Inside a drone's propeller motor, this part joins the stationary windings and both shaft bearings to the motor base, 1,200 times a year. Measured up from the base's top face, it locates in a 24 mm recess 1.2 mm deep and is held from below by four M3 screws on a 32 mm circle; the wound stator, with a 26 mm bore and 15 mm long, must sit from 9 to 24 mm and is bonded on. Two 19 mm bearings, each 5 mm wide, go in from below with a 13.5 mm spacer between them, the rotor turns 0.4 mm from the stator, pulls upward with 110 N and reacts with 3 N m, and the part may run 60 K above the room.

The rotor stands only as true as its bearings stand on the base, so pilot, flange and bearing bore are turned in one chucking from 6061 bar. The stator's seat must run true to that bore, since the air gap is only 0.4 mm. Aluminium also leads the windings' heat down into the base.

Bearings and spacer add up to 23.5 mm, and they fill the bore from the pilot's end to a 1.5 mm lip at the top. The rotor pulls upward, so thrust presses the bearings' outer rings against that lip, and they need no screw of their own. The bore is 0.015 mm smaller than the bearings' nominal 19 mm: at 60 K aluminium outgrows steel by about 0.0125 mm on this diameter, so a ring of full size just stays tight. An ordinary bearing may be up to 0.009 mm smaller, though, and would then sit 0.0065 mm loose when hot, so both outer rings must be set in bearing retaining compound.

Outside, a 29 mm shoulder stops the stator at 9 mm. Bonded over 15 mm, it sees only 0.2 MPa from 3 N m. The wall between stator and bearings is 3.5 mm. The flange, 40 by 4 mm, gives the M3 screws eight turns of thread.

CAD program (CadQuery, mm):

```python
"""Stator carrier; z = 0 lies 19 mm below the base's top face."""

from math import cos, radians, sin
import cadquery as cq

LEAD_IN = 0.5
BASE_TOP = 19
BEARING_D = 19
BEARING_W = 5
BEARING_SEAT = BEARING_D - 0.015
PILOT_D = 24
PILOT_H = 1
LIP_D = 16.5
LIP_T = 1.5
FLANGE_D, FLANGE_T, FLANGE_PCD, STEP_D = 40, 4, 32, 29
STATOR_H = 15
STATOR_BORE = 26
STATOR_Z = 28
LOWER_BEARING = BASE_TOP - PILOT_H
UPPER_BEARING = STATOR_Z + STATOR_H - LIP_T - BEARING_W


def polar(r, angle):
    return r * cos(radians(angle)), r * sin(radians(angle))


FLANGE_HOLES = [polar(FLANGE_PCD / 2, 45 + 90 * k) for k in range(4)]
CARRIER_SECTION = [
    (BEARING_D / 2 + 0.3, LOWER_BEARING), (PILOT_D / 2 - 0.32, LOWER_BEARING), (PILOT_D / 2 - 0.02, LOWER_BEARING + 0.3), (PILOT_D / 2 - 0.02, BASE_TOP), (FLANGE_D / 2, BASE_TOP), (FLANGE_D / 2, BASE_TOP + FLANGE_T),
    (STEP_D / 2, BASE_TOP + FLANGE_T), (STEP_D / 2, STATOR_Z), (STATOR_BORE / 2 - 0.02, STATOR_Z), (STATOR_BORE / 2 - 0.02, STATOR_Z + STATOR_H - LEAD_IN), (STATOR_BORE / 2 - 0.02 - LEAD_IN, STATOR_Z + STATOR_H),
    (LIP_D / 2, STATOR_Z + STATOR_H), (LIP_D / 2, UPPER_BEARING + BEARING_W), (BEARING_SEAT / 2, UPPER_BEARING + BEARING_W), (BEARING_SEAT / 2, LOWER_BEARING + 0.3)]

carrier = (
    cq.Workplane("XZ")
    .polyline(CARRIER_SECTION)
    .close()
    .revolve(360, (0, 0, 0), (0, 1, 0))
    .copyWorkplane(cq.Workplane("XY", origin=(0, 0, BASE_TOP + FLANGE_T)))
    .pushPoints(FLANGE_HOLES)
    .hole(3)
)

result = carrier
```
